Two of these plain bearings sit in line in a guide block and slide on a greased, hardened shaft in dusty surroundings. With 300 blocks a year, 600 are needed.

- Shaft 50.767 to 50.785 mm; running play 0.04 to 0.07 mm.
- Housing bore 76.20 mm, straight and of aluminium. The sleeve goes in by hand with about 0.06 mm play.
- Length about 101.6 mm, in a space of 101.8 mm. The neighbours touch its end faces outside 58 mm diameter.
- Radial load 12.5 kN from any side, at 0.5 m/s. Pressure times speed stays under 1.4 MPa·m/s.
- The bending shaft slopes up to 2 mrad to the housing; the sleeve must follow.
- The shaft drags it lengthwise with a tenth of the load, yet it must not shuttle in the housing.
- Grease arrives round the shaft at one end. It must reach the whole bore with 100 mm strokes and leave at the other end.
- At most 0.8 kg.

Weight rules out solid bronze, which would come to about 2.2 kg in this size. Aluminium 6061-T6 comes to under 0.7 kg, and a hard-anodised skin of 0.08 mm gives it a running face. It is turned from thick tube, coated and honed. The bare bore of 50.91 mm allows for the skin and finishes at 50.83; honing stock has to be added.

To follow the shaft, the outside seats only on its middle 20 mm and tapers 0.25° towards each end. The end room left after coating, 0.12 mm, allows 1.6 mrad of tilt; the running play adds about 0.5.

Dry anodised faces grip at about 0.2 of the load, twice the drag, so the seat must stay free of grease. Two glands, 72 mm across and 80 mm apart, hold O-rings that seal it off.

Inside, a spiral groove 1.5 mm deep makes two turns and is open at both ends. Its 50.8 mm lead is about half the shortest stroke. The face left carries 12.5 kN at a mean 2.75 MPa, or 1.37 MPa·m/s.

The model, in FreeCAD:

```python
"""Sleeve."""

import math
import FreeCAD as App
import Part
from FreeCAD import Vector

INCH = 25.4
SEAT_D = 3 * INCH  # housing bore for a 2 x 3 x 4 in linear bearing, once anodised
SLEEVE_L = 4 * INCH
SLEEVE_SKIN = 0.08
SLEEVE_PLAY = 0.06  # slip fit once coated
SLEEVE_D = SEAT_D - SLEEVE_PLAY - SLEEVE_SKIN
RUNNING_BORE = 50.83  # 2.0012 in, coated and honed, for a 2 in class L shaft
SLEEVE_BORE = RUNNING_BORE + SLEEVE_SKIN  # drawn without the skin
SLEEVE_LAND, SLEEVE_TAPER = 20, 0.25  # it seats on its middle, and tilts with the bending shaft
SLEEVE_CHAMFER = 1
SLEEVE_END_D = SLEEVE_D - (SLEEVE_L - SLEEVE_LAND - 2 * SLEEVE_CHAMFER) * math.tan(math.radians(SLEEVE_TAPER))
MOUTH_L, MOUTH_ANGLE = 2.5, 20
SPIRAL_LEAD = SLEEVE_L / 2  # the grease groove, open at both ends of the bore
SPIRAL_DEPTH, SPIRAL_FLOOR, SPIRAL_ANGLE = 1.5, 2, 60
GLAND_D, GLAND_W, GLAND_SPAN = 72, 3.6, 80

mouth_r = SLEEVE_BORE / 2 + MOUTH_L * math.tan(math.radians(MOUTH_ANGLE))
end = SLEEVE_L / 2
half = [(SLEEVE_D / 2, SLEEVE_LAND / 2), (SLEEVE_END_D / 2, end - SLEEVE_CHAMFER), (SLEEVE_END_D / 2 - SLEEVE_CHAMFER, end),
        (mouth_r, end), (SLEEVE_BORE / 2, end - MOUTH_L)]
floor_r, flank = SLEEVE_BORE / 2 + SPIRAL_DEPTH, 2 * SPIRAL_DEPTH


def outline(points):
    """Closed wire through (r, z) points in the XZ plane."""
    corners = [Vector(r, 0, z) for r, z in points]
    return Part.makePolygon(corners + corners[:1])


floor_z = SPIRAL_FLOOR / 2
flank_z = floor_z + flank * math.tan(math.radians(SPIRAL_ANGLE / 2))
groove = outline([(floor_r - flank, -flank_z), (floor_r, -floor_z), (floor_r, floor_z), (floor_r - flank, flank_z)])
helix = Part.makeHelix(SPIRAL_LEAD, SPIRAL_LEAD, floor_r)
turn = Part.Wire(helix).makePipeShell([groove], True, True)

profile = Part.Face(outline(half + [(r, -z) for r, z in reversed(half)]))
sleeve = profile.revolve(Vector(0, 0, 0), Vector(0, 0, 1), 360)
for z in (-GLAND_SPAN / 2, GLAND_SPAN / 2):
    base = Vector(0, 0, z - GLAND_W / 2)
    gland = Part.makeCylinder(SLEEVE_D / 2 + 1, GLAND_W, base).cut(Part.makeCylinder(GLAND_D / 2, GLAND_W, base))
    sleeve = sleeve.cut(gland)
for n in (-2, -1, 0, 1):
    sleeve = sleeve.cut(turn.translated(Vector(0, 0, n * SPIRAL_LEAD)))

result = sleeve
Part.show(result)
```
